- Joins a hoist's rope drum to the reducer that stands inside it.
- Datum: the reducer's output shoulder, facing up.
- Above it: a crowned spline 8 x 46 x 54 (ISO 14), 50.3 mm long, its teeth straight only over the middle 20 mm, with a 68 mm washer bolted on its end. The drum must be able to rock slightly.
- Below it: the reducer's nose, 110 mm across, up to -10 mm; its body, 160 mm across, up to -56 mm.
- Drum: structural steel, bored 171 mm from its mouth at -134 mm up to a shoulder at -36 mm, and 163 mm beyond.
- The joint to the drum is permanent and reached from the mouth.
- Loads: 1,160 N m, and up to 13 kN sideways.
- 20 a year.

The spline starts 36 mm above the drum's shoulder, with the reducer's nose in between, so the hub becomes a bell over that nose. A flat disc at the spline's height would put its weld over 130 mm inside the drum. Here the 16 mm disc lies against the shoulder, and its lower edge is 82 mm in.

The bell is bored 116 mm, 3 mm clear of the nose all round, with a 10 mm wall. The disc's underside clears the reducer's body by 4 mm.

The hub covers 50 mm of the spline, but the crowned teeth bear on their middle 20 mm. 1,160 N m at 25 mm radius is 46.4 kN; on 8 teeth, 4 mm high and 20 mm long, that presses with 72.5 MPa, about a quarter of the yield of S355 in so thick a bar. The hub is 50 mm long under a washer at 50.3, which leaves 0.3 mm for rocking.

S355 welds to the drum. The shape is turned from both ends and the splines are broached. A 6 mm fillet eases the step to the 80 mm hub.

The part in build123d (millimetres):

```python
"""Lower hub. z = 0 is the face on the reducer's shoulder."""

import math
from build123d import *

CUT = Mode.SUBTRACT
DRUM_H = 460
HUB_D = 80
DISC_T = 16
LOW_HUB_H = 594
LOW_HUB_L = 50
LOW_SEAT_D, LOW_SEAT_L, BELL_D, BELL_BORE = 171, 98, 136, 116  # the lower hub is a bell over the reducer's nose
BELL_L = LOW_HUB_H + DISC_T - DRUM_H - LOW_SEAT_L
SPLINES, SPLINE_ROOT, SPLINE_D, SPLINE_W = 8, 46, 54, 9  # ISO 14


def polar(r, angle, centre=(0, 0)):
    return centre[0] + r * math.cos(math.radians(angle)), centre[1] + r * math.sin(math.radians(angle))


def rod(d, z0, z1, *spots, mode=Mode.ADD):
    """Round metal along z."""
    with Locations(*[(x, y, (z0 + z1) / 2) for x, y in spots or [(0, 0)]]):
        Cylinder(d / 2, abs(z1 - z0), mode=mode)


def bore(d, z0, z1, *spots):
    rod(d, z0, z1, *spots, mode=CUT)


def ease(piece, size, *rims):
    """Chamfers the round edges given as (diameter, z)."""
    circles = piece.edges().filter_by(GeomType.CIRCLE)
    chamfer([e for e in circles if any(abs(e.radius - d / 2) < 1e-4 and abs(e.arc_center.Z - z) < 1e-4 for d, z in rims)], size)


def spline_outline(root, tip, width):
    inner, outer = [math.sqrt(d**2 - width**2) / 2 for d in (root, tip)]
    return [polar(y, 360 * k / SPLINES + 90, polar(x, 360 * k / SPLINES)) for k in range(SPLINES)
            for x, y in ((inner, -width / 2), (outer, -width / 2), (outer, width / 2), (inner, width / 2))]


BROACH = spline_outline(SPLINE_ROOT - 1, SPLINE_D + 1, SPLINE_W)

d = LOW_SEAT_D - 0.12
with BuildPart() as hub:
    rod(d, -BELL_L, DISC_T - BELL_L)
    rod(BELL_D, -BELL_L, DISC_T)
    rod(HUB_D, DISC_T, LOW_HUB_L)
    fillet(hub.edges().filter_by(GeomType.CIRCLE).filter_by_position(Axis.Z, DISC_T, DISC_T).sort_by(SortBy.RADIUS)[0], 6)
    bore(BELL_BORE, -BELL_L, 0)
    bore(SPLINE_ROOT, 0, LOW_HUB_L)
    ease(hub, 1, (SPLINE_ROOT, 0), (HUB_D, LOW_HUB_L), (BELL_D, DISC_T), (d, DISC_T - BELL_L), (BELL_BORE, -BELL_L))
    with BuildSketch():
        Polygon(*BROACH, align=None)
    extrude(amount=LOW_HUB_L, mode=CUT)

result = hub.part
```
